Behind the suction mouth of a robot vacuum, crumbs escape through the gap between brush guard and floor. Close that gap with a yielding lip that leads dirt back to the brush.

Datum: robot centre on the floor, y rearward, z up. The guard plate lies from z 3.5 to 7. Its mouth is 155 mm wide and ends at y 33. Behind it is a slot 120 mm long, centred on x = 0, from y 39 to 40.6, right through the plate. Finger loops begin at y 42, outboard of x ±68; the openings round them go right through the plate and begin at y 37.8 and x ±67.5. Above the plate, 2 mm is free over the slot.

In use the guard settles about 1 mm lower than these heights, and it passes over grit and carpet edges. The lip must go in without tools or glue. 200,000 a year.

The lip has to drag on the floor, fold over grit and hold itself in a slot, so it is one soft TPE injection moulding.

Its root is a 1.6 mm web, 120 mm long, that fills the slot; it thins to 1.4 mm at its top, so that it leads in. On it stand five heads at a pitch of 27 mm, each 8 mm long and 1.2 mm high. They taper from 2.8 mm wide at the plate to 1.4 mm at the top, and spread 0.6 mm over the plate on each side. The mould opens toward front and rear, so the heads need not strip from it.

A plain square head along the whole web, 3.6 mm wide, could not be fitted by hand: it would be 2 mm wider than the slot, with neither a lead-in nor anything to pull on. So each head is short and tapered, and carries a tail 8 mm wide, 1.4 mm thick and 20 mm long. With the guard off the robot, fingers draw each head through by its tail, then tear the tail off sideways at a nick just above the head. The nicks, 1 mm deep in both edges, leave 6 mm of the tail's width to take the pull. What stays behind ends about 1.5 mm above the plate, within the 2 mm that is free. The five tails, about 1 g of TPE, are scrap.

The blade is 154 mm long, almost the full width of the mouth. It starts under the plate and slopes forward and down to y 32, 1 mm ahead of the mouth's rear edge, so dirt that lands on it is led toward the brush. Its last 9.5 mm at each end start under the openings for the finger loops, where no plate backs them.

The tip is 0.6 mm thick and stands 0.6 mm above the floor as dimensioned. When the guard settles by 1 mm, the tip bends by about 0.4 mm and closes the gap.

The part in CadQuery (millimetres):

```python
"""Scraper lip. Its root is pulled through the guard's slot; its blade slopes forward to the floor."""

import cadquery as cq

BARB = 0.5
TUNNEL_Z = 7
GUARD_Z = 3.5
MOUTH = (-78, 77, -7, 33)
LIP, LIP_Z = (-60, 60, 39, 40.6), 0.6

front, back = LIP[2:]
middle = (front + back) / 2
web = [(front, GUARD_Z), (back, GUARD_Z), (middle + 0.7, TUNNEL_Z), (middle - 0.7, TUNNEL_Z)]  # thins upward, to lead into the slot
head = [(middle - 1.4, TUNNEL_Z), (middle + 1.4, TUNNEL_Z), (middle + 0.7, TUNNEL_Z + 1.2), (middle - 0.7, TUNNEL_Z + 1.2)]
tail = [(4, TUNNEL_Z + 1.2), (3, TUNNEL_Z + 1.5), (4, TUNNEL_Z + 1.8), (4, TUNNEL_Z + 21.2)]  # one edge, with the nick at which it is torn off
blade = [(front - 0.7, GUARD_Z), (back + BARB, GUARD_Z), (back + BARB, GUARD_Z - 0.6), (MOUTH[3] + 0.5, LIP_Z), (MOUTH[3] - 1, LIP_Z), (MOUTH[3] - 1, LIP_Z + 0.6)]

lip = cq.Workplane("YZ", origin=(LIP[0], 0, 0)).polyline(web).close().extrude(LIP[1] - LIP[0])
for x in range(-54, 55, 27):  # each head is pulled through the slot by its tail
    lip = lip.union(cq.Workplane("YZ", origin=(x, 0, 0)).polyline(head).close().extrude(4, both=True))
    outline = [(s * u, z) for s in (1, -1) for u, z in tail[::s]]
    lip = lip.union(cq.Workplane("XZ", origin=(x, middle, 0)).polyline(outline).close().extrude(0.7, both=True))
lip = lip.union(cq.Workplane("YZ").polyline(blade).close().extrude(MOUTH[1], both=True))

result = lip
```
